This cover closes the left side of a walker's housing, over the motor drivers and circuit boards. Measure x outward from the walker's middle, y rearward from the front fixing point, and z up from the steel deck on which it stands. M4 screws can come up through the deck at x 162, y 0 and 70. Electronics fill y −12 to 114, x out to 152 and z up to 172, and leads run close round them. The central housing ends at x 96 near the deck, in an edge that leans outward 14° as it rises; at that edge it runs from y −76 at the deck, where its front slopes back as it rises, to 128 and up to z 214. Stay inside x 240. The drivers give off some heat, and people brush against the cover. Twenty a year are wanted.

A curved shell at 20 a year is a case for printing in nylon powder, then painting: no mould, and ribs and bosses come free.

The shell has 2.5 mm walls, but 2.3 mm at the outer end, 1.2 mm under the groove there and 1.7 mm under the one in the front. It starts 0.6 mm from the central housing, follows its leaning edge and, at the front and top, stays inside its outline, so that small errors at the joint don't show as a proud lip. The outer end is rounded at 8 mm and reaches about x 213 at the top.

Two 12 mm bosses stand on the deck at the given points, with M4 threaded inserts. The screws come from below, and none is seen. A 6 mm rib ties each boss to the outer wall, which stiffens it where people push. The underside is cut open over the electronics, so the cover slides on from the side past boards and leads. A slot of 14 x 2.4 mm in the front lets out little warm air, as it is small and only 52 mm above the deck: with the inside 20 °C warmer than the room, it carries off some 0.1 W. The drivers' heat leaves through the walls and the deck, and with air that comes in under the cover's outer edge, some 14 mm above the deck, and rises through the central housing, which is open at the top round the walker's column. Narrow grooves cross the front and the end.

CAD program (build123d, mm):

```python
"""Wing. x is the brief's; y 0 lies 385 behind the front fixing point, and z 0 lies 194.5 below the top of the deck."""

from functools import cache
from math import acos, atan2, cos, degrees, dist, radians, sin, tan
from build123d import *

SIDES = (1, -1)
WIDTH = 630
THIN_SHEET = 2.28
WALL, SEAM = 2.5, 0.6  # printed covers
INSERT_D, INSERT_L, BOSS_D = 5, 8, 12  # M4 heat-set inserts
RAIL_H = 44.45
FRAME_Z = 170
FRAME_TOP = FRAME_Z + RAIL_H / 2
DECK_T = THIN_SHEET
DECK_TOP = FRAME_TOP + DECK_T
FAN_Z = 200
SEAM_X = 96
SEAM_LEAN = 14
HOUSING_REAR = -257
APRON_Z = 143
WING_ROWS = [(SEAM_X + SEAM, SEAM_LEAN, -458, -417, 379, 405, 198), (130, SEAM_LEAN, -456, -413, 368, 393, 202), (161, SEAM_LEAN, -451, -406, 354, 378, 210)]
WING_EDGE_R, WING_SLOT = 8, (146, 247, 14, 2.4)  # x, z, length and width of the vent slot
WING_SEAM_W, WING_END_SEAM = 1.2, [(-316, 22), (-271, 107), (-274, 164)]
WING_SCREWS, WING_FLOOR, WING_RIB_TOP = [(162, -385), (162, -315)], (158, -420, -280), 320
FRONT = Plane(origin=(0, 0, 0), x_dir=(1, 0, 0), z_dir=(0, -1, 0))  # sketch in x and z, extrude along -y
LOW = (Align.CENTER, Align.CENTER, Align.MIN)
CUT = Mode.SUBTRACT
ORIGIN = [(0, 0)]


def polar(r, angle, centre=(0, 0)):
    return (centre[0] + r * cos(radians(angle)), centre[1] + r * sin(radians(angle)))


def corner_arc(before, at, after, r):
    """Start, middle and end of the arc of radius r that rounds a corner."""
    u, v = (before - at).normalized(), (after - at).normalized()
    half = radians(u.get_angle(v)) / 2
    return at + u * (r / tan(half)), at + (u + v).normalized() * (r / sin(half) - r), at + v * (r / tan(half))


def joined(arcs):
    edges = []
    for arc, following in zip(arcs, arcs[1:] + arcs[:1]):
        if len(arc) == 3:
            edges.append(Edge.make_three_point_arc(*arc))
        if (following[0] - arc[-1]).length > 1e-6:
            edges.append(Edge.make_line(arc[-1], following[0]))
    return Face(Wire(edges))


def outline(corners):
    """A face through corners (x, y) or (x, y, radius)."""
    at = [Vector(c[0], c[1]) for c in corners]
    return joined([corner_arc(at[k - 1], at[k], at[(k + 1) % len(at)], c[2]) if len(c) > 2 and c[2] else (at[k],) for k, c in enumerate(corners)])


def box_corners(x0, x1, y0, y1, r=0):
    return [(x0, y0, r), (x1, y0, r), (x1, y1, r), (x0, y1, r)]


def inset(corners, by):
    """The same corners moved inward."""
    at = [Vector(c[0], c[1]) for c in corners]
    sense = 1 if sum(a.cross(b).Z for a, b in zip(at, at[1:] + at[:1])) > 0 else -1
    moved = []
    for k, c in enumerate(corners):
        u, v = (at[k] - at[k - 1]).normalized(), (at[(k + 1) % len(at)] - at[k]).normalized()
        p = at[k] + Vector(-(u + v).Y, (u + v).X) * (sense * by / (1 + u.dot(v)))
        convex = 1 if u.cross(v).Z * sense > 0 else -1
        moved.append((p.X, p.Y, max(c[2] - convex * by, 0.5) if len(c) > 2 and c[2] else 0))
    return moved


def hull(circles, grow=0):
    """The face inside a belt laid round circles (x, y, radius), which are given anticlockwise."""
    ways = [degrees(atan2(b[1] - a[1], b[0] - a[0]) - acos((a[2] - b[2]) / dist(a[:2], b[:2]))) for a, b in zip(circles, circles[1:] + circles[:1])]
    sweeps = [(ways[k - 1], (ways[k] - ways[k - 1]) % 360) for k in range(len(circles))]
    return joined([tuple(Vector(polar(c[2] + grow, start + sweep * f, c)) for f in (0, 0.5, 1)) for c, (start, sweep) in zip(circles, sweeps)])


def prism(face, z0, z1, plane=Plane.XY, mode=Mode.ADD):
    return extrude(plane.offset(min(z0, z1)) * face, abs(z1 - z0), dir=plane.z_dir, mode=mode)


def block(x0, x1, y0, y1, z0, z1, r=0, mode=Mode.ADD):
    return prism(outline(box_corners(x0, x1, y0, y1, r)), z0, z1, mode=mode)


def rounds(d, z0, z1, spots=ORIGIN, plane=Plane.XY, mode=Mode.ADD):
    with Locations(*[plane.location * Pos(x, y, min(z0, z1)) for x, y in spots]):
        Cylinder(d / 2, abs(z1 - z0), align=LOW, mode=mode)


def holes(d, z0, z1, spots=ORIGIN, plane=Plane.XY):
    rounds(d, z0, z1, spots, plane, CUT)


def inserts(z, into, spots, plane=Plane.XY):
    holes(INSERT_D, z, z + into * (INSERT_L + 2), spots, plane)


JACK_FACE, JACK_BACK = ((WING_EDGE_R - wall) * sin(radians(75)) * cos(radians(SEAM_LEAN)) for wall in (0, WALL))


def housing_section(row, wall=0, side=1, past=0):
    half, lean, chin, brow_y, brow_z, crown, floor = row
    hood = floor == APRON_Z
    corners = [(chin, floor, 5 if hood else 26), (brow_y, brow_z, 62), (-335, crown, 150), (HOUSING_REAR, crown - 3, 20), (HOUSING_REAR, floor, 5 if hood else 45)]
    plane = Plane((side * (half + past), 0, FAN_Z), (0, 1, 0), (cos(radians(lean)), 0, -side * sin(radians(lean))))
    return plane * outline([(y, (z - FAN_Z) / cos(radians(lean)), r) for y, z, r in inset(corners, wall)]).outer_wire()


@cache
def wing_body(wall=0):
    r = WING_EDGE_R - wall
    with BuildPart() as p:
        add(Solid.make_loft([housing_section(row, wall, past=-wall * (k == 0)) for k, row in enumerate(WING_ROWS)]))
        add(Solid.make_loft([housing_section(WING_ROWS[-1], wall + r * (1 - cos(radians(a))), past=r * sin(radians(a))) for a in (0, 25, 50, 75)]))
    return p.part


@cache
def make_wing():
    floor_x, floor_front, floor_rear = WING_FLOOR
    end = Plane((WING_ROWS[-1][0], 0, FAN_Z), (0, 1, 0), (cos(radians(SEAM_LEAN)), 0, -sin(radians(SEAM_LEAN))))
    with BuildPart() as p:
        add(wing_body())
        add(wing_body(WALL), mode=CUT)
        block(0, floor_x, floor_front, floor_rear, 0, 232, mode=CUT)
        rounds(BOSS_D, DECK_TOP, DECK_TOP + 24, WING_SCREWS)
        with BuildPart():
            for x, y in WING_SCREWS:
                prism(outline([(x - 5, DECK_TOP + 12), (x + 50, DECK_TOP + 12), (x + 50, WING_RIB_TOP), (x + 31, WING_RIB_TOP)]), -y - 3, -y + 3, FRONT)
            add(wing_body(1.5), mode=Mode.INTERSECT)
        inserts(DECK_TOP, 1, WING_SCREWS)
        for a, b in zip(WING_END_SEAM, WING_END_SEAM[1:]):
            prism(hull([(*a, WING_SEAM_W), (*b, WING_SEAM_W)]), JACK_FACE - 1.1, 20, end, CUT)
        x, z, length, width = WING_SLOT
        with BuildPart(mode=CUT):
            block(0, WIDTH, -500, floor_front - 12, z - WING_SEAM_W / 2, z + WING_SEAM_W / 2)
            add(wing_body(0.8), mode=CUT)
        prism(hull([(x + s * (length - width) / 2, z, width / 2) for s in SIDES]), -floor_front, 500, FRONT, CUT)
    return p.part


result = make_wing()
```
